When the vehicle backs up, its propeller tries to pull off the shaft. Design the end piece that holds it on.

Measure aft from the shaft's end face. The shaft is 10 mm across, with an M5 thread 12 mm deep in its end. The propeller is nylon. Its 10 mm bore runs 4 mm past the shaft's end, and its hub finishes there with a flat face 27 mm across. A pin drives the propeller, so this piece carries no torque. The hub also stops against that pin, 43 mm forward of its flat face, and can't slide further forward.

Allow 86 N of pull astern. The nylon must not be squeezed when the piece is tightened, or it will creep and the piece will come loose. The outside should carry on the hub's taper. It lives in sea water and comes off at each yearly service. Twenty a year.

The tightening force has to go into the shaft and not into the nylon. The cap therefore has a 9.9 mm pilot, 4.5 mm long, that passes through the end of the propeller's bore and stands on the shaft. One M5 bolt through a 5.5 mm hole clamps it metal to metal.

The hub stands 4 mm past the shaft, so a 4 mm pilot would leave no gap under the flange. Over the 43 mm from pin to face, a sintered hub can come out 0.3 mm long and swell by another 0.1 mm in the sea, and the bolt would then squeeze the nylon. The longer pilot has room for that 0.4 mm, with 0.1 mm to spare, and gives the propeller a nominal 0.5 mm of end play.

The flange behind the pilot holds the propeller astern. It stands 0.5 mm off the hub's face until the propeller pulls. It is 26.4 mm across, so 86 N spreads over about 470 mm², or 0.2 MPa on the nylon.

From there the outside tapers to 23.2 mm and steps down to a 19.4 mm boss, which gives the bolt's washer a flat seat. The whole cap is 10 mm long.

It is a plain round part, turned from 6061-T6 bar and hard-anodised against the sea.

The model, in CadQuery:

```python
"""Hub cap. z runs aft, and the shaft's end face is at z = 530."""

import cadquery as cq

CLEARANCE = {2: 2.4, 2.5: 2.9, 3: 3.4, 4: 4.5, 5: 5.5}
EDGE = 0.3  # broken edge
PROP_SHAFT_D = 10
PROP_SHAFT_END = 530
HUB_X = (487, 524, 534)
HUB_R = (17, 16.7, 13.5)
CAP_FACE_X = HUB_X[2] + 0.5  # room for a hub that is sintered long and swells in the sea
CAP_STEP_X, CAP_END, CAP_R = 536.8, 540, (11.6, 9.7, 9)
CAP_X, CAP_PILOT_R = PROP_SHAFT_END, PROP_SHAFT_D / 2 - 0.05  # the bolt clamps the cap on the shaft's end, not on the nylon
CAP_OUTSIDE = [(CAP_PILOT_R - EDGE, CAP_X), (CAP_PILOT_R, CAP_X + EDGE), (CAP_PILOT_R, CAP_FACE_X), (HUB_R[2] - EDGE, CAP_FACE_X), (HUB_R[2] - EDGE, CAP_FACE_X + EDGE), (CAP_R[0], CAP_STEP_X),
               (CAP_R[1], CAP_STEP_X), (CAP_R[1], CAP_END - 1), (CAP_R[2], CAP_END)]

cap = (
    cq.Workplane("XZ")
    .polyline([*CAP_OUTSIDE, (CLEARANCE[5] / 2, CAP_END), (CLEARANCE[5] / 2, CAP_X)])
    .close()
    .revolve(360, (0, 0, 0), (0, 1, 0))
)

result = cap
```
